This is the standing base of a six-axis robot arm, inside which the first joint's drive sits. 24 a year; dies can't be paid for.

Datum: the foot's underside on the vertical joint axis, x forward.
- Below: a steel plate with M8 threads on a 170 mm square and 6 mm dowels at y = ±90. The foot passes a 205 × 203 mm window in a deck whose top is at z = 12; whatever reaches past the window stays above that.
- Above, at z = 178: a reducer with a 110 mm flange, an 84 × 14 mm spigot and sixteen M4 screws on 98 mm. Round it lies a ring, 184 mm across and 14 mm high, which carries the joint's stop pin and is held by four M4 screws on 132 mm. The reducer's hollow shaft needs a seat for a 47 × 7 mm bearing from z = 148.
- Motor: 60 mm frame, upright at x = −125, belt above it, on a plate that slides to tension the belt.
- Cables enter from behind, and a harness rises through the shaft.

Peak torque is 204 N m, turning or tipping.

The base is a housing first: a barrel under the reducer, and a box behind it for motor and belt. Sand casting in A356 makes both as one hollow piece from a pattern that 24 a year can carry. The seats are then milled and the outside painted.

The barrel is 184 mm across with 7 mm walls. Its top is bored in one line for the reducer's spigot and the 47 mm bearing, so that shaft and reducer share an axis.

The box reaches back to x = −184. Its floor is faced at z = 16, which leaves 4 mm above the deck for a thin cover and its screw heads. The motor goes in through that open floor, and the rear opening takes a connector plate.

A 10 mm shelf carries the motor plate. Its pad is cast with stock and faced at z = 110.

Four M8 bolts hold the 200 mm foot. Tipping over an edge at 204 N m pulls 204/(2 × 0.17) = 600 N on each of two. As the arm turns, it also tips over a corner, where one bolt takes 204/(0.17 × √2) = 850 N. That is little for an M8.

CAD program (CadQuery, mm):

```python
"""Base."""

import math
import cadquery as cq

PITCH = {4: 0.7, 6: 1, 8: 1.25}
CLEARANCE = {6: 6.6, 8: 9}
DRAFT, STOCK, CORE_PRINT = 1.2, 2, 40  # sand castings
SLIP = 0.02
LEAD_IN = 0.5


def ring_of(diameter, count, start=0):
    angles = [math.radians(start + 360 * k / count) for k in range(count)]
    return [(diameter / 2 * math.cos(a), diameter / 2 * math.sin(a)) for a in angles]


def grid(us, vs):
    return [(u, v) for u in us for v in vs]


SLIDER = dict(thick=4, screw=4, feet=[(-12, 39), (8, -39), (41, 0)], window=(68, 66))
J1_BRAKE = (54, 20)
BRAKE_GAP = 0.5
B6807 = dict(od=47, seat=47 + SLIP)
REDUCER = dict(flange=12, spigot=84, depth=14, ring=(98, 16, 4, 20), collar=50)
HTD = dict(wide=14, rim=1.8)  # HTD 5M
BELT_SPAN = 125
BASE_D, BASE_TOP, FOOT, FOOT_TOP, WALL = 184, 178, 200, 27, 7
BOX_END, BOX_HALF, BOX_FLOOR, BOX_TOP, BOX_RIDGE = -184, 78, 16, 169, 60
J1_SHELF = 110
J1_BEARING = 148
RING_TOP = 192
J1_SHELF_THICK, BELT_ROOM = 10, (BOX_HALF - WALL, 56)  # half widths over the shelf and under the roof: the core follows the bevel
J1_PAD = (-163, -76, 48)  # from, to, half width: it is cast with stock and faced for the motor plate
LUG_FACE, LUG_HOLES = 95, [(-42, 8), (0, 6), (42, 8)]
FOOT_BOLTS = grid((-85, 85), (-85, 85))
# sets of screws: diameter, length, way, level, points, grip
BOTTOM_SCREWS = (4, 8, "-z", BOX_FLOOR - 1.5, grid((-174, -112), (-68, 68)), 1.5)
CONNECTOR_SCREWS = (4, 8, "-x", BOX_END - 2, grid((-58, 58), (34, 98)), 2)
RING_SCREWS = (4, 16, "+z", RING_TOP - 5, ring_of(132, 4, 45), 9)
REDUCER_SCREWS = (REDUCER["ring"][2], REDUCER["ring"][3], "+z", BASE_TOP + REDUCER["flange"],
                  ring_of(*REDUCER["ring"][:2]), REDUCER["flange"])
SLIDER_SCREWS = (SLIDER["screw"], 20, "-z", J1_SHELF - SLIDER["thick"] - 0.8,
                 [(x - BELT_SPAN, y) for x, y in SLIDER["feet"]], SLIDER["thick"] + 0.8)
LINK_DOWEL = (6, 12)
FOOT_DOWELS = grid((0,), (-90, 90))
BASE_TOOLING = ring_of(122, 4)
J1_SET_SCREWS = J1_SHELF + J1_BRAKE[1] + BRAKE_GAP + HTD["wide"] - (HTD["wide"] + HTD["rim"]) / 2
ACCESS_PLUGS = [(8, 8, way, level, [(0, J1_SET_SCREWS)], 0) for way, level in (("-x", BOX_END), ("-y", -BASE_D / 2))]  # a key reaches the J1 pulley through their holes


def poly(corners):
    """A polygon; a third number rounds that corner."""
    points = [c[:2] for c in corners]
    sketch = cq.Sketch().polygon([*points, points[0]])
    for x, y, radius in (c for c in corners if len(c) > 2 and c[2]):
        sketch = sketch.vertices(cq.NearestToPointSelector((x, y, 0))).fillet(radius).reset()
    return sketch


def rect(u0, u1, v0, v1, radius=0):
    return poly([(u0, v0, radius), (u1, v0, radius), (u1, v1, radius), (u0, v1, radius)])


def upright(sketch, start, end):
    return cq.Workplane("XY", origin=(0, 0, start)).placeSketch(sketch).extrude(end - start)


def drafted(sketch, half):
    """A sketch on the parting plane y = 0, drawn out to both sides with draft."""
    return cq.Workplane("XZ").placeSketch(sketch).extrude(half, taper=DRAFT).mirror("XZ", union=True)


def tapped(d, depth, way, level, points):
    """Threads into the face that looks along way, with the drilled ends beyond them."""
    plane, origin = {"x": ("YZ", (level, 0, 0)), "y": ("XZ", (0, level, 0)), "z": ("XY", (0, 0, level))}[way[1]]
    inward = 1 if way in ("-x", "+y", "-z") else -1
    pitch = PITCH[d]
    return (
        cq.Workplane(plane, origin=origin)
        .pushPoints(points).circle(d / 2).extrude(inward * depth)
        .pushPoints(points).circle((d - pitch) / 2).extrude(inward * (depth + 2 * pitch))
    )


def tap(d, length, way, level, points, grip):
    """The threads that a set of screws goes into."""
    face = level - (grip if way[0] == "+" else -grip)
    return tapped(d, math.ceil(length - grip + 1.5 * PITCH[d]), way, face, points)


# the casting's outside
bevel = (
    cq.Workplane("YZ", origin=(-200, 0, 0))
    .polyline([(-90, 0), (90, 0), (90, 95), (BOX_RIDGE - 4, BOX_TOP + 10), (4 - BOX_RIDGE, BOX_TOP + 10), (-90, 95)])
    .close()
    .extrude(200)
)
lugs = poly([(-53, 151, 4), (53, 151, 4), (53, 170, 4), (10, 170, 2), (10, 176, 2), (-10, 176, 2), (-10, 170, 2), (-53, 170, 4)])
outer = (
    drafted(rect(BOX_END - STOCK - 1.5, -40, BOX_FLOOR - STOCK - 1.5, BOX_TOP + 1, 8), BOX_HALF)
    .intersect(bevel)
    .union(cq.Workplane("XY").circle(BASE_D / 2).extrude(BASE_TOP))
    .union(drafted(rect(-FOOT / 2 - 1, FOOT / 2 + 1, -10, FOOT_TOP + 2, 3), FOOT / 2))
    .union(drafted(lugs, LUG_FACE))
)

# its cores
(low_half, high_half), low, high = BELT_ROOM, J1_SHELF + J1_SHELF_THICK, BOX_TOP - WALL
belt_room = (
    cq.Workplane("YZ", origin=(BOX_END + 9, 0, 0))
    .placeSketch(poly([(low_half, low, 5), (high_half, high, 5), (-high_half, high, 5), (-low_half, low, 5)]))
    .extrude(-45 - (BOX_END + 9))
    .faces("|X").edges().fillet(3)
)
chamber = (
    cq.Workplane("XZ", origin=(0, BOX_HALF - WALL, 0))
    .placeSketch(rect(BOX_END + 9, -45, BOX_FLOOR + 10, J1_SHELF + STOCK, 7))
    .extrude(2 * (BOX_HALF - WALL))
    .faces("|Y").edges().fillet(5)
)
inner = BASE_D / 2 - WALL
drum = poly([(0, 10), (inner - 4, 10), (inner, 30), (inner, 140), (inner - 14, 152), (inner - 14, BASE_TOP - 13, 4),
             (52, BASE_TOP - 13), (44, BASE_TOP - 22), (32, BASE_TOP - 22), (29, J1_BEARING - 2), (16.5, J1_BEARING - 2),
             (16.5, BASE_TOP - 12), (39, BASE_TOP - 12), (39, BASE_TOP + CORE_PRINT), (0, BASE_TOP + CORE_PRINT)])
window_x, window_y = SLIDER["window"]
window = rect(-BELT_SPAN - window_x / 2, -BELT_SPAN + window_x / 2, -window_y / 2, window_y / 2, 8)
cores = (
    cq.Workplane("XZ").placeSketch(drum).revolve(360, (0, 0, 0), (0, 1, 0))
    .union(cq.Workplane("XY", origin=(0, 0, -CORE_PRINT)).circle(75).extrude(CORE_PRINT + 12))
    .union(chamber)
    .cut(upright(rect(*J1_PAD[:2], -J1_PAD[2], J1_PAD[2], 6), J1_SHELF - STOCK - 0.5, J1_SHELF + J1_SHELF_THICK))
    .union(belt_room)
    .union(upright(window, J1_SHELF - 4, J1_SHELF + 16))
    .union(drafted(rect(-167, -50, -CORE_PRINT, BOX_FLOOR + 16), 56))
    .union(drafted(rect(BOX_END - CORE_PRINT, BOX_END + 16, 37, 97), 50))
)

# faced surfaces
part = (
    outer.cut(cores)
    .cut(upright(rect(-250, 250, -150, 150), -20, 0))
    .cut(upright(rect(-250, -FOOT / 2 - 1.5, -150, 150), 0, BOX_FLOOR))
    .cut(upright(rect(BOX_END - 10, BOX_END, -150, 150), -10, BASE_TOP + 10))
    .cut(upright(rect(J1_PAD[0] - 1, J1_PAD[1] + 1, -J1_PAD[2] - 1, J1_PAD[2] + 1), J1_SHELF - 5, J1_SHELF))
)

# seats of the reducer and of the bearing
spigot, collar = REDUCER["spigot"] / 2, (REDUCER["collar"] + 3) / 2
seat, through = B6807["seat"] / 2, (B6807["od"] - 4) / 2
step = REDUCER["depth"] + 0.5
bore = (
    cq.Workplane("XZ", origin=(0, 0, BASE_TOP))
    .polyline([
        (0, 3), (spigot + LEAD_IN, 3), (spigot + LEAD_IN, 0), (spigot, -LEAD_IN), (spigot, -step),
        (collar + LEAD_IN, -step), (collar, -step - LEAD_IN), (collar, -23),
        (seat, -23), (seat, J1_BEARING - BASE_TOP),
        (through, J1_BEARING - BASE_TOP), (through, -34), (0, -34),
    ])
    .close()
    .revolve(360, (0, 0, 0), (0, 1, 0))
)
part = part.cut(bore)

# threads
for hand, way in ((1, "+y"), (-1, "-y")):
    for x, d in LUG_HOLES:
        part = part.cut(tapped(d, 9, way, hand * LUG_FACE, [(x, 161)]))
for screws in (REDUCER_SCREWS, SLIDER_SCREWS, RING_SCREWS, BOTTOM_SCREWS, CONNECTOR_SCREWS, *ACCESS_PLUGS):
    part = part.cut(tap(*screws))

# plain holes
part = (
    part.copyWorkplane(cq.Workplane("XY", origin=(0, 0, FOOT_TOP + 3)))
    .pushPoints(FOOT_BOLTS)
    .cboreHole(CLEARANCE[8], 14, 4)
)
part = part.cut(
    cq.Workplane("XY").pushPoints(FOOT_DOWELS).circle(LINK_DOWEL[0] / 2).extrude(LINK_DOWEL[1] / 2 + 0.5)
)
part = part.cut(
    cq.Workplane("XY", origin=(0, 0, BASE_TOP)).pushPoints(BASE_TOOLING).circle(CLEARANCE[6] / 2).extrude(-15)
)

result = part
```
